Design the front lower shell of a robot's torso, faceted and painted white; 12 a year. Origin is the waist axis: forward, sideways, up, in mm.

It meets the back shell in the plane through the axis, with M3 screws from behind at (±117, 175) and (±100, 75) sideways and up. The chest shell is bonded on top, along a crease 197 up at the flanks that rises to 244 at the front. The front face runs from 128 forward, 75 up, to 176 forward, 244 up. Below it a belt reaches down to 21 up.

A fixed waist cover rises into the shell: 120 wide, its front upright at 105 forward and, from 12 up, an arc of 105.7 radius about the axis. The torso leans 20 degrees forward and 10 back, and no finger may get in between.

A loudspeaker, with M3 holes at 76 x 60 and a 62 mm sound opening, sits behind the front face, centred 161 up. It needs an airtight seat for a 69 mm foam ring, 1.5 thick. A separate grille hides it.

Slanted facets, inner bosses and a floor would need a complicated mould, so for twelve a year I print this in PA12 and paint it. The wall is 2.6 mm.

A floor of the same thickness closes the belt round the waist cover. Its opening ends 107 mm ahead of the axis and 63 mm to each side. Because the cover's upper front is an arc about that axis, the gap in front stays at about 3 to 4 mm as the torso leans.

Along the crease a flange, 3 mm thick and reaching 7 mm in from the outside, gives the glue more area than the bare wall. Four 13 mm bosses in the rear joint take M3 inserts.

The loudspeaker sits on four posts, 9 mm behind the outer face. A collar round the 62 mm opening stops 1 mm short of it, so the 1.5 mm foam is squeezed and seals. Panel lines are sunk 0.8 mm, leaving 1.8 mm of wall. A slot pierces each slanted face of the belt.

CAD program (FreeCAD, mm):

```python
"""Abdomen shell. It faces -x, and z is the height over the ground: the waist axis runs along y at x = 0, z = 960."""

import math
import FreeCAD as App
import Part
from FreeCAD import Vector

X, Y, Z = Vector(1, 0, 0), Vector(0, 1, 0), Vector(0, 0, 1)
CLEAR = {2.5: 2.9, 3: 3.4, 4: 4.5, 5: 5.5, 6: 6.6, 8: 9}
INSERT_D, INSERT_L = 4, 5
SEAM_W, SEAM_DEPTH = 1.2, 0.8  # panel lines in the shells
WAIST_FRONT = -105
WAIST_BACK = 95
WAIST_HALF = 60
TORSO_GAP = (2, 3)
SHELL = 2.6
TORSO_BOTTOM = 981
STERNUM = (-176, 49, 1204)
RIB_CORNER, NAVEL = (-91, 129, 1157), (-128, 52, 1035)
FLANK_FOOT = (0, 98, TORSO_BOTTOM)
SPINE_FOOT = (102, 66, TORSO_BOTTOM)
BELT = [(-139, 61), (-88, 85), (-60, 85)]
GRILLE_Z = 1121
SPEAKER_SCREWS = [(u, v) for u in (-38, 38) for v in (-30, 30)]
SPEAKER_DEPTH = 9
BAFFLE = (70, 62)
GASKET_GAP = 1
PANEL_HALF = 45  # the abdomen's panel
BELT_SLOT = (28, 3, 1028)
SEAM_BOSSES = [(117, 1135), (100, 1035)]  # y and z
BOSS_D = 13


def mirrored(p):
    return (p[0], -p[1], *p[2:])


def either_side(points):
    return [(s * y, z) for y, z in points for s in (-1, 1)]


def at_depth(x, points):
    return [(x, y, z) for y, z in points]


def block(xs, ys, zs):
    return Part.makeBox(xs[1] - xs[0], ys[1] - ys[0], zs[1] - zs[0], Vector(xs[0], ys[0], zs[0]))


def rods(points, way, d, length):
    """Cylinders that start at the points and run along way."""
    return [Part.makeCylinder(d / 2, length, Vector(*p), way) for p in points]


def prism(corners, span):
    """An outline in x and z, extruded along y."""
    points = [Vector(x, span[0], z) for x, z in corners]
    face = Part.Face(Part.makePolygon(points + points[:1]))
    return face.extrude(Y * (span[1] - span[0]))


def faceted(facets, inset=0.0):
    """The convex body within facets (three corners each, with their mirror images in y), each moved in by inset.
    A fourth item, False, leaves that facet open in an inset body."""
    facets = facets + [(*map(mirrored, f[:3]), *f[3:]) for f in facets]
    corners = [Vector(*c) for f in facets for c in f[:3]]
    middle = sum(corners, Vector()) * (1 / len(corners))
    body, done = Part.makeBox(1000, 1000, 1000, middle - Vector(500, 500, 500)), []
    outside = Part.makeBox(4000, 4000, 4000, Vector(-2000, -2000, 0))
    for a, b, c, *walled in facets:
        a = Vector(*a)
        out = (Vector(*b) - a).cross(Vector(*c) - a)
        out.normalize()
        out = out * math.copysign(1, out.dot(a - middle))
        if all((out - other).Length > 1e-6 for other in done):
            done.append(out)
            place = App.Placement(a - out * (inset * (-1 if walled else 1)), App.Rotation(Z, out))
            body = body.cut(outside.transformed(place.toMatrix()))
    return body


def across(a, b):
    """The facet through a, b and the mirror image of a."""
    return (a, mirrored(a), b)


def along(a, b):
    """The facet through a and b that runs fore and aft."""
    return (a, (a[0] + 10, *a[1:]), b)


def torso_form(inset):
    """Abdomen and belt as one solid, open to the top and back, with each face moved in by inset."""
    bottom = (*across(FLANK_FOOT, SPINE_FOOT), False)
    belly = [across(STERNUM, NAVEL), (STERNUM, RIB_CORNER, NAVEL), along(RIB_CORNER, FLANK_FOOT), bottom]
    belt = [((*a, TORSO_BOTTOM), (*b, TORSO_BOTTOM), (*a, NAVEL[2])) for a, b in zip([mirrored(BELT[0]), *BELT], [*BELT, mirrored(BELT[-1])])]
    belt += [across((*BELT[0], NAVEL[2]), (*BELT[1], NAVEL[2])), bottom]
    return faceted(belly, inset).fuse(faceted(belt, inset)).removeSplitter()


def crease(back, rise=0.0):
    """The crease between chest and abdomen in x and z, from the front to x = back."""
    slope = (STERNUM[2] - RIB_CORNER[2]) / (STERNUM[0] - RIB_CORNER[0])
    front = (-300, RIB_CORNER[2] + slope * (-300 - RIB_CORNER[0]))
    return [(x, z + rise) for x, z in (front, RIB_CORNER[::2], (back, RIB_CORNER[2]))]


def abdomen_face():
    """On the abdomen's front facet at the grille's middle: x is to the left, y up the facet, z outward."""
    up = Vector(STERNUM[0] - NAVEL[0], 0, STERNUM[2] - NAVEL[2])
    up.normalize()
    origin = Vector(NAVEL[0], 0, NAVEL[2]) + up * ((GRILLE_Z - NAVEL[2]) / up.z)
    return App.Placement(origin, App.Rotation(Y * -1, up, up.cross(Y), "ZXY"))


def belt_face(s):
    """On a slanted face of the belt, at its slot."""
    a, b = (Vector(x, s * y, BELT_SLOT[2]) for x, y in BELT[:2])
    return App.Placement((a + b) * 0.5, App.Rotation(b - a, Z * -s, Z.cross(b - a) * s, "ZXY"))


def on_face(shapes, face):
    return [shape.transformed(face.toMatrix()) for shape in shapes]


def panel_lines():
    """The seams of the abdomen's panel, and the belt's slots."""
    up = abdomen_face().Rotation.multVec(Y).z
    low, high = ((z - GRILLE_Z) / up for z in (NAVEL[2] + 1, STERNUM[2] - 5))
    panel, inner = (
        block((inset - PANEL_HALF, PANEL_HALF - inset), (low - inset, high - inset), (-SEAM_DEPTH, 0))
        for inset in (0, SEAM_W)
    )
    r = BELT_SLOT[1] / 2
    c = BELT_SLOT[0] / 2 - r
    slot = Part.Wire([
        Part.LineSegment(Vector(-c, -r, 0), Vector(c, -r, 0)).toShape(),
        Part.Arc(Vector(c, -r, 0), Vector(c + r, 0, 0), Vector(c, r, 0)).toShape(),
        Part.LineSegment(Vector(c, r, 0), Vector(-c, r, 0)).toShape(),
        Part.Arc(Vector(-c, r, 0), Vector(-c - r, 0, 0), Vector(-c, -r, 0)).toShape(),
    ])
    slot = Part.Face(slot).extrude(Vector(0, 0, -SHELL - 1))
    cuts = on_face([panel.cut(inner)], abdomen_face())
    for s in (-1, 1):
        cuts += on_face([slot], belt_face(s))
    return cuts


def split_band(width):
    """The layer, width high, about the seam between chest and abdomen."""
    return prism(crease(300, -width / 2) + crease(300, width / 2)[::-1], (-300, 300))


def make_abdomen_shell():
    seams = either_side(SEAM_BOSSES)
    fittings = [split_band(6).cut(torso_form(7))]  # flange on which chest and abdomen are bonded
    fittings += rods(at_depth(-14, seams), X, BOSS_D, 200)
    inside = [(u, v, -SPEAKER_DEPTH) for u, v in SPEAKER_SCREWS]
    baffle_depth = SPEAKER_DEPTH - GASKET_GAP
    fittings += on_face(rods(inside, Z, 8.4, SPEAKER_DEPTH), abdomen_face())
    fittings += on_face(rods([(0, 0, -baffle_depth)], Z, BAFFLE[0], baffle_depth), abdomen_face())

    # it closes the torso round the waist cover, and keeps fingers from the frame
    (ends, sides), layer = TORSO_GAP, (TORSO_BOTTOM - 2 * SHELL, TORSO_BOTTOM + SHELL)
    floor = block((-200, 200), (-200, 200), layer)
    floor = floor.cut(block((WAIST_FRONT - ends, WAIST_BACK + ends), (-WAIST_HALF - sides, WAIST_HALF + sides), layer))

    cavity = torso_form(SHELL)
    for fitting in fittings + [floor]:
        cavity = cavity.cut(fitting)
    below_ribs = prism(crease(0) + [(0, 900), (-300, 900)], (-300, 300))
    shell = torso_form(0).cut(cavity).common(below_ribs)

    cuts = panel_lines()
    cuts += on_face(rods([(0, 0, -SPEAKER_DEPTH)], Z, BAFFLE[1], SPEAKER_DEPTH), abdomen_face())
    cuts += on_face(rods(inside, Z, INSERT_D, INSERT_L), abdomen_face())
    cuts += on_face(rods(inside, Z, CLEAR[3], INSERT_L + 1.5), abdomen_face())
    cuts += rods(at_depth(0, seams), X * -1, INSERT_D, INSERT_L)
    cuts += rods(at_depth(-10, seams), X, CLEAR[3], 10)
    for tool in cuts:
        shell = shell.cut(tool)
    return shell.removeSplitter()


result = make_abdomen_shell()
Part.show(result)
```
